Mast feet and a lifting bar are held on a boat's plastic shell by pairs of M5 screws from outside. This part receives them on the inside, where no hand can hold a nut once the boat is closed.

- Datum: midway between the two screws, which are 30 mm apart.
- The shell is ASA, 4.5 mm thick, with 5.5 mm holes and a slight curve.
- Each screw may pull with about 220 N and at the same time load the joint sideways with 330 N.
- The part must stay in place with the screws out.
- In the tightest place the shell ends 10 mm to one side of the screw line, and the next part of this kind is centred 70 mm along.
- Damp, salty air.
- Eight in each boat, 960 a year.

One tapped plate for both screws can't turn when they are tightened, and does the work of two nuts and two large washers.

It is 46 x 16 mm, so it stays 2 mm inside the shell's edge and leaves 24 mm to its neighbour. About 670 mm² bears on the plastic; two screws at 220 N press on it with 0.7 MPa. Tightening presses harder: at 1.5 N m, with a torque factor of 0.2, each screw clamps with about 1.5 kN, and the pair with 4.5 MPa. That is a tenth of ASA's strength, which it bears without creeping away. The 4 N m of a joint in steel would make it 12 MPa, and the plastic would creep in the sun, so the torque stops at 1.5 N m.

The 6 mm thickness gives each M5 thread more than its own diameter. 316 suits the stainless screws and the salty air, and holds its thread through repeated removals better than aluminium would. Dry, stainless can seize on stainless, and nobody could reach a seized screw from inside. So each screw is turned in by hand tool, with fresh medium threadlocker of a plastic-safe kind, which also lubricates the thread.

The outline is laser-cut with 5 mm corners, then the holes are drilled and tapped. The flat face lets it be glued to the shell, where the adhesive also fills the slight curve.

CAD program (build123d, mm):

```python
"""Backing plate."""

import math
from build123d import *

UP = (Align.CENTER, Align.CENTER, Align.MIN)
CUT = Mode.SUBTRACT
FOOT_SCREW = 15
BACKING_L, BACKING_W, BACKING_T = 46, 16, 6


def arcs_and_lines(corners, z=0.0):
    """The edges of a closed outline through corners (x, y, radius)."""
    arcs = []
    for before, (x, y, r), after in zip(corners[-1:] + corners[:-1], corners, corners[1:] + corners[:1]):
        p = Vector(x, y, z)
        u, v = ((Vector(q[0], q[1], z) - p).normalized() for q in (before, after))
        half = math.radians(u.get_angle(v)) / 2
        arcs.append((p + u * (r / math.tan(half)), p + (u + v).normalized() * (r / math.sin(half) - r), p + v * (r / math.tan(half))))
    return [edge for a, b in zip(arcs, arcs[1:] + arcs[:1]) for edge in (Edge.make_three_point_arc(*a), Edge.make_line(a[2], b[0]))]


def rounded(corners, z=0.0):
    return Wire(arcs_and_lines(corners, z))


def oblong(x, y, length, width, r, z=0.0):
    return rounded([(x + i * length / 2, y + j * width / 2, r) for i, j in ((-1, -1), (1, -1), (1, 1), (-1, 1))], z)


def upright(outline, tall):
    return Solid.extrude(Face(outline), (0, 0, tall))


HERE = Location()


def barrel(d, z0, z1, *places, mode=Mode.ADD):
    """A cylinder along the z of each place."""
    with Locations(*[place * Pos(0, 0, z0) for place in places or [HERE]]):
        Cylinder(d / 2, z1 - z0, align=UP, mode=mode)


def drilled(d, depth, *places):
    barrel(d, -depth, 1, *places, mode=CUT)


def slab(outline, z0, z1, place=HERE, mode=Mode.ADD):
    """Extrudes an outline that lies in XY."""
    add(place * Pos(0, 0, z0) * upright(outline, z1 - z0), mode=mode)


def spots(points, z=0.0, place=HERE):
    return [place * Pos(x, y, z) for x, y in points]


BACKING_TAPS = spots([(-FOOT_SCREW, 0), (FOOT_SCREW, 0)], BACKING_T)

with BuildPart() as plate:
    slab(oblong(0, 0, BACKING_L, BACKING_W, 5), 0, BACKING_T)
    drilled(5, BACKING_T, *BACKING_TAPS)  # M5

result = plate.part
```
